The fixed top plate of a caster's swivel head passes the cabinet's weight into a ring of eighteen 4.5 mm steel balls. Measured down from the cabinet's flat base, the ball centres lie at 3.7 mm on a 27.8 mm circle. The stem's collar, 16 mm across, has its underside at 3.5 mm and clamps the plate there, and a hexagon of 9 mm across flats continues below it. A round crown 36.5 mm across turns under the balls with its outer shoulder at 5.9 mm; it must run free, yet be shielded from splashes and dirt. The balls push up with as much as 890 N, nearly all on one side, and this side changes as the caster swivels. Half a million are needed each year.

The balls load one small spot at a time, so the track must be hard while the rest can be thin. I draw the cap from 1.5 mm DC01 sheet, case harden it to 58 HRC and zinc plate it, with a bake after plating.

The middle is sunk 3.5 mm, so the collar ends level with the cap's top and both can bear on the cabinet. Around it a dome of 6.5 mm radius passes over the balls. A groove of 2.35 mm radius is coined 0.2 mm into its underside: it wraps closely round the 4.5 mm balls, spreads their load and keeps them centred.

The skirt flares at 15 degrees to a 41 mm mouth, which lets the piece leave the die. At 8.5 mm high it overlaps the crown by 2.6 mm and clears it by about 1 mm, so it shields the balls but doesn't seal them. The hexagon hole, 9.1 mm across flats, is pierced last to stay true.

The model, in FreeCAD:

```python
"""Cap."""

import FreeCAD as App
import Part
from FreeCAD import Vector
from math import cos, radians, sin, sqrt, tan

COLLAR_H = 3.5
KEY_AF = 9
KEY_PLAY = 0.1
CAP_D, CAP_H, DOME_R, SKIRT_ANGLE = 41, 8.5, 6.5, 15
CAP_T, WELL_R, WELL_ANGLE = 1.5, 9, 60  # sheet, and seat of the collar
CROWN_D = 36.5
FORK_T = 2
BALL_D = 4.5
BALL_PLAY = 0.1
COIN_H = 0.2  # the upper row runs in two grooves, coined this deep into cap and crown
GROOVE_R = BALL_D / 2 + BALL_PLAY
TRACK_R = CROWN_D / 2 - FORK_T - GROOVE_R
DOME_CORNER = CAP_D / 2 - CAP_H * tan(radians(SKIRT_ANGLE))
DOME_X = DOME_CORNER - DOME_R * tan(radians(45 - SKIRT_ANGLE / 2))
UPPER_Z = sqrt((DOME_R - CAP_T + COIN_H - GROOVE_R) ** 2 - (TRACK_R - DOME_X) ** 2) - DOME_R


def corner_arc(before, corner, after, radius):
    """The arc that rounds the corner between two neighbouring points."""
    to_before = (before - corner).normalize()
    to_after = (after - corner).normalize()
    half_angle = to_before.getAngle(to_after) / 2
    setback = radius / tan(half_angle)
    middle = (to_before + to_after).normalize() * (radius / sin(half_angle) - radius)
    return Part.Arc(
        corner + to_before * setback,
        corner + middle,
        corner + to_after * setback,
    )


def cap_form(inset):
    """The solid under the cap's skin, with the skin moved inward by inset."""
    well_shift = inset * tan(radians(WELL_ANGLE / 2))
    well_foot = WELL_R + well_shift
    well_top = WELL_R + COLLAR_H / tan(radians(WELL_ANGLE)) + well_shift
    dome_corner = DOME_CORNER - inset * tan(radians(45 - SKIRT_ANGLE / 2))
    skirt_end = dome_corner + (CAP_H - inset) * tan(radians(SKIRT_ANGLE))
    points = [
        Vector(0, 0, -CAP_H),
        Vector(0, 0, -COLLAR_H - inset),
        Vector(well_foot, 0, -COLLAR_H - inset),
        Vector(well_top, 0, -inset),
        Vector(dome_corner, 0, -inset),
        Vector(skirt_end, 0, -CAP_H),
    ]
    edges = [Part.LineSegment(points[0], points[1]).toShape()]
    end = points[1]
    for i, radius in [
        (2, CAP_T + inset),
        (3, 2 * CAP_T - inset),
        (4, DOME_R - inset),
    ]:
        arc = corner_arc(points[i - 1], points[i], points[i + 1], radius)
        edges += [Part.LineSegment(end, arc.StartPoint).toShape(), arc.toShape()]
        end = arc.EndPoint
    edges.append(Part.LineSegment(end, points[5]).toShape())
    edges.append(Part.LineSegment(points[5], points[0]).toShape())
    profile = Part.Face(Part.Wire(edges))
    return profile.revolve(Vector(0, 0, 0), Vector(0, 0, 1), 360)


# coined track
track = Part.makeTorus(TRACK_R, GROOVE_R, Vector(0, 0, UPPER_Z))

key_r = (KEY_AF + KEY_PLAY) / cos(radians(30)) / 2
key_outline = Part.makePolygon([
    Vector(key_r * cos(radians(a)), key_r * sin(radians(a)), 0)
    for a in (0, 60, 120, 180, 240, 300, 0)
])
key_hole = Part.Face(key_outline).extrude(Vector(0, 0, -CAP_H))

result = cap_form(0).cut(cap_form(CAP_T).fuse(track)).cut(key_hole)
Part.show(result)
```
